Under each end of a toy car's chassis, a cap carries the two steel pins on which one axle's suspension swings. 120,000 a year. Datum: the car's middle, at the belly's underside; x across, y toward the axle, z up, in mm.
- Pins 2 × 18 lie along x at y 16, z 2.55, from x ±9.8 to ±27.8. The chassis wall stands 0.8 beyond their outer ends.
- On each pin turn a wishbone eye, 2.4 thick and 7 across, at x ±13, and a 4.8 ball at x ±26. Both come in from the axle's side.
- The chassis offers seats at z 5, holes of 1.9 at x ±9.6, y 16, and pilots for 2 mm screws at x ±21.2, y 13 and 19.
- The battery door ends at y 10.15; its ear, or a switch lever in front, fills x ±4.25 to y 16.25.
- From z 1.5 up, the battery bay's wall reaches y 10.8, and in front the switch's pocket fills x ±7.65 to y 19.25. The door's two tongues hook over the front cap's plate at x ±13, as far as y 11.95.
- In a landing each pin pulls down with 14 N.

The cap must hold both pins before it reaches the car, so that axle, arms and cap can be handled as one frame. I therefore give the pins closed bores in lugs that rise from a 1.5 mm plate to the seats at z 5, rather than half bores against the chassis.

Each pin slides through the outer lug at 2.06 mm and is lightly pressed into the inner one at 1.985, over 1.5 mm. The chassis wall is only 0.8 mm away, so a pin that works loose still can't leave its seat. Slots 2.8 mm wide, with flared mouths, take the wishbone eyes.

Two 1.8 mm pegs locate the cap. The screws stand on both sides of each pin, close to the outer ball, so the 14 N doesn't lever the plate off. A 9 mm notch clears the ear and the lever. ABS is stiff enough, and slides form the bores.

CAD program (FreeCAD, mm):

```python
"""Pivot cap."""

import math
import FreeCAD as App
import Part
from FreeCAD import Vector

FINE_DRAFT = 0.6  # on ribs, bosses and bores
CLEAR_D = 2.3
PIVOT = (16, 50.55)
LINK_X = 26
PIVOT_D = 2
PIVOT_PIN_X = 9.8
PIVOT_PLAY = 0.06
PIVOT_GRIP = 0.015
BALL_D = 4.8
EYE_R = 3.5
ARM_X = 13
ARM_GAP = 2.8
BELLY_Z = 48
PLATE_T = 1.5
PLATE_Y, PLATE_LUG_H, PLATE_LUG_W, PLATE_PEG_X = (10.3, 21.1), 5, 4.8, 9.6  # the pivot caps
PLATE_SCREWS = [(21.2, PIVOT[0] + way * 3) for way in (-1, 1)]  # one on each side of the pin, close to the link
NOTCH_W = 9
DOWEL_D = 1.8
BOTH = (-1, 1)


def tan(degrees):
    return math.tan(math.radians(degrees))


def sketch(points, inset=0, z=0):
    """A closed outline through (x, y), anticlockwise, set in by inset, at the height z."""
    spots, corners, up = [Vector(x, y, z) for x, y in points], [], Vector(0, 0, 1)
    for k, p in enumerate(spots):
        a = up.cross((p - spots[k - 1]).normalize())
        b = up.cross((spots[(k + 1) % len(spots)] - p).normalize())
        corners.append(p + (a + b) * (inset / (1 + a.dot(b))))
    return Part.makePolygon(corners + corners[:1])


def slab(points, z0, z1, draft):
    """An outline extruded from z0 to z1, narrowing by the draft."""
    return Part.makeLoft([sketch(points, 0, z0), sketch(points, abs(z1 - z0) * tan(draft), z1)], True, True)


def dowel(x, y, d, foot, tip):
    pin = Part.makeCylinder(d / 2, tip - foot, Vector(x, y, foot))
    return pin.makeChamfer(0.3, [e for e in pin.Edges if e.CenterOfMass.z > tip - 0.01])


def both_ends(solid):
    return [solid, solid.mirror(Vector(0, 0, 0), Vector(1, 0, 0))]


def pivot_pin_bores():
    """The pin slides through the outer lug, and is lightly pressed into the inner one as far as its floor; in the car the chassis wall keeps it in."""
    free, tight, lug, mouth = (PIVOT_D + PIVOT_PLAY) / 2, (PIVOT_D - PIVOT_GRIP) / 2, ARM_X - ARM_GAP / 2, LINK_X - BALL_D / 2
    profile = [(tight, PIVOT_PIN_X), (tight, lug - 0.3), (free, lug), (free, mouth - 0.3), (free + 0.3, mouth), (free + 0.3, 60)]
    steps = []
    for (r0, x0), (r1, x1) in zip(profile, profile[1:]):
        foot = Vector(x0, PIVOT[0], PIVOT[1] - BELLY_Z)
        if r0 == r1:
            steps.append(Part.makeCylinder(r0, x1 - x0, foot, Vector(1, 0, 0)))
        else:
            steps.append(Part.makeCone(r0, r1, x1 - x0, foot, Vector(1, 0, 0)))
    return both_ends(steps[0].multiFuse(steps[1:]))


(near, far), end, y0, y1 = PLATE_Y, LINK_X - BALL_D / 2, PIVOT[0] - PLATE_LUG_W / 2, PIVOT[0] + PLATE_LUG_W / 2
inner, outer, x = ARM_X - ARM_GAP / 2, ARM_X + ARM_GAP / 2, PLATE_SCREWS[0][0] - 2.2

cap = Part.makeBox(2 * end, far - near, PLATE_T, Vector(-end, near, 0))
notch = Part.makeBox(NOTCH_W, 13.2, PLATE_T, Vector(-NOTCH_W / 2, near - 13.2 / 2, 0))
notch = notch.makeFillet(0.8, [e for e in notch.Edges if e.BoundBox.ZLength > PLATE_T / 2])
cap = cap.cut(notch)
for way in BOTH:
    depth, lead = far - PIVOT[0] + EYE_R, ARM_GAP + 0.2
    cap = cap.cut(Part.makeBox(ARM_GAP, 2 * depth, PLATE_T, Vector(way * ARM_X - ARM_GAP / 2, far - depth, 0)))
    corner = Part.makeBox(lead, lead, PLATE_T, Vector(way * ARM_X - lead / 2, far - lead / 2, 0))
    corner.rotate(Vector(way * ARM_X, far, 0), Vector(0, 0, 1), 45)
    cap = cap.cut(corner)  # lead-in

lugs = [[(PLATE_PEG_X - 1.8, y0), (inner, y0), (inner, y1 - 0.6), (inner - 0.6, y1), (PLATE_PEG_X - 1.8, y1)],
        [(outer, y0), (x, y0), (x, near + 0.65), (end, near + 0.65), (end, far), (x, far), (x, y1), (outer + 0.6, y1), (outer, y1 - 0.6)]]
solids = [s for lug in lugs for s in both_ends(slab(lug, PLATE_T, PLATE_LUG_H, FINE_DRAFT))]
solids += both_ends(dowel(PLATE_PEG_X, PIVOT[0], DOWEL_D, PLATE_LUG_H, PLATE_LUG_H + 2))
cap = cap.multiFuse(solids).removeSplitter()

screws = [Part.makeCylinder((CLEAR_D - 0.1) / 2, PLATE_LUG_H + 2, Vector(way * sx, sy, -1)) for sx, sy in PLATE_SCREWS for way in BOTH]
for hole in pivot_pin_bores() + screws:
    cap = cap.cut(hole)

result = cap.removeSplitter()
Part.show(result)
```
